A stepping motor's rotor has two toothed iron packs, each 8 mm long, with a 2 mm ring magnet between them. Design the sheet from which the packs are stacked.

- Each rotor has 50 teeth, and the two packs' teeth must stand half a pitch apart.
- Both packs are bonded to the same shaft, 5.96 mm in diameter, with one flat along it, 2.6 mm from the axis.
- The stator's bore is 22.12 mm, with teeth at the same 7.2° pitch.
- With all fits at their limits the rotor may stand 0.059 mm off the bore's axis. It must not touch, yet torque calls for the smallest gap.
- The field alternates at up to 2.9 kHz.
- Two packs for each of 3,000 motors a year. One shape of sheet for both is preferred.

At 2.9 kHz solid iron would heat up with eddy currents, so the packs are stacked from 0.5 mm M400-50A. Sixteen sheets make 8 mm, which comes to 96,000 sheets a year, clearly a job for a stamping die.

One shape serves both packs through a small trick with the angle. The teeth stand a quarter of a pitch off the middle of the hole's flat. A sheet turned over has them a quarter of a pitch off the other way, so the two packs end up half a pitch apart on the same shaft flat. The flat alone doesn't hold them there: with 0.02 mm of room for adhesive all round, a sheet pushed to one side can turn by 1.6° either way. A comb between the teeth, stepped by half a pitch at the magnet, must hold them while the adhesive sets.

The finished rotor is 22 mm across, which leaves a gap of 0.06 mm, just over the worst offset. That is enough only if the packs run true on their shaft. In their adhesive the sheets can sit another 0.02 mm off, which makes 0.079 mm, so a rotor of sheets punched to 22 mm could touch, by 0.019 mm. The sheet's outside is therefore 22.1 mm, and the bonded rotor is ground, running on its bearing seats, to 22 mm at most, runout included: the gap has only 0.001 mm to spare. Of the 0.05 mm of stock all round, a sheet that sits 0.02 mm off still has 0.03 mm on its low side, so every tooth is ground. Teeth are 0.58 mm wide and 0.6 mm deep, of which grinding leaves 0.55 mm. Both they and the spaces between them are wider than the sheet is thick, which the punch needs. The 6 mm hole leaves 0.02 mm all round for adhesive.

CAD program (CadQuery, mm):

```python
"""Rotor lamination."""

from math import cos, radians, sin, sqrt
import cadquery as cq

SHEET = 0.5
ROTOR_D = 22  # of the bonded rotor, ground on its bearing seats
GRIND_STOCK = 0.05  # all round, on the teeth's tips
ROTOR_TEETH = 50
TOOTH_DEPTH = 0.55
TOOTH_SHARE = 0.42
TOOTH_STEP = 360 / ROTOR_TEETH
CORE_D = 6
CORE_FLAT = 2.6
BOND_GAP = 0.02


def polar(r, angle):
    return r * cos(radians(angle)), r * sin(radians(angle))


def turned(point, angle):
    return polar(point[0], angle)[0] - polar(point[1], angle)[1], polar(point[0], angle)[1] + polar(point[1], angle)[0]


def rotor_teeth(tip):
    """The teeth stand a quarter of a pitch off the flat's middle, so that a pack turned over is half a pitch on."""
    root, half = ROTOR_D / 2 - TOOTH_DEPTH, TOOTH_SHARE * ROTOR_D / 2 * radians(TOOTH_STEP) / 2
    tooth = [(root, -half), (tip, -half), (tip, half), (root, half)]
    return [turned(point, 90 + (k + 0.25) * TOOTH_STEP) for k in range(ROTOR_TEETH) for point in tooth]


flat_y = CORE_FLAT + BOND_GAP
flat_x = sqrt((CORE_D / 2) ** 2 - flat_y**2)
bore = (
    cq.Workplane("XY")
    .moveTo(-flat_x, flat_y)
    .threePointArc((0, -CORE_D / 2), (flat_x, flat_y))
    .close()
    .extrude(SHEET)
)

lamination = (
    cq.Workplane("XY")
    .polyline(rotor_teeth(ROTOR_D / 2 + 1))
    .close()
    .extrude(SHEET)
    .intersect(cq.Workplane("XY").circle(ROTOR_D / 2 + GRIND_STOCK).extrude(SHEET))
    .cut(bore)
)

result = lamination
```
